- Hangs a small gearmotor under a robot's deck. Two of these hold each gearmotor, one on either side; 40,000 a year.
- Datum: the deck's top face, depths measured down.
- The deck is 3 mm acrylic with an opening 3.4 × 12.4 mm, and the hanger goes in from above. For the outer hanger of each pair the opening is a notch in the deck's edge, 12.4 mm wide and 3.2 mm deep.
- The gearbox has flat sides and its top touches the deck's underside. Two 3.2 mm holes pass through it, one above the other on the opening's centre line, 5.75 and 23.25 mm down. M3 bolts clamp the stack.
- Gearboxes vary a little in hole pitch.
- Worst pull: about 20 N downward, from the overhung wheel and the motor's torque.
- Between the decks, 20 mm of height must stay free out of 30.
- Pupils assemble it, and the kit is sold on price.

The pull is small, so the price decides: a flat T cut by laser from the 3 mm acrylic left over from the decks. It needs no bending and no tool.

The stem is 12 mm wide and slides through the opening with 0.4 mm of play. The head is 16 mm wide, so it rests on about 1.8 mm of deck at each side. It stands 5 mm high and leaves 25 mm free above.

The lower bolt hole is round, 3.4 mm, and holds the gearbox up to the deck. The upper one is a slot 5 mm long, which takes up differences in hole pitch. Its top ends 0.25 mm below the deck's underside.

The stem reaches 29 mm down, leaving 4 mm of acrylic under the lower hole. Beside the holes, 8.6 × 3 mm remains: 20 N / 26 mm² = 0.8 MPa. The outer corners are rounded to 2 mm.

CAD program (CadQuery, mm):

```python
"""Motor tab, drawn flat. Origin under the head, which lies on the lower deck; y points up, so depths below the deck's top are negative."""

import cadquery as cq

TYRE_D = 65
BOX_H = 23
MOUNT_PITCH = 17.5
SHEET = 3
M3_CLEAR = 3.4
TAB_W, TAB_L, TAB_R = 12, 29, 2
TAB_HEAD_W, TAB_HEAD_H = 16, 5
TAB_SLOT_L = 5
AXLE_Z = TYRE_D / 2
LOWER_Z = AXLE_Z + BOX_H / 2
LOWER_TOP = LOWER_Z + SHEET

axle = AXLE_Z - LOWER_TOP
head = cq.Workplane("XY").box(TAB_HEAD_W, TAB_HEAD_H, SHEET, centered=(True, False, False))
tab = (
    cq.Workplane("XY")
    .box(TAB_W, TAB_L, SHEET, centered=(True, False, False))
    .translate((0, -TAB_L, 0))
    .union(head)
    .edges("|Z and (<Y or >Y)")
    .fillet(TAB_R)
    .faces(">Z")
    .workplane(origin=(0, axle, SHEET))
    .pushPoints([(0, MOUNT_PITCH / 2)])
    .slot2D(TAB_SLOT_L, M3_CLEAR, 90)
    .cutThruAll()
    .pushPoints([(0, -MOUNT_PITCH / 2)])
    .hole(M3_CLEAR)
)

result = tab
```
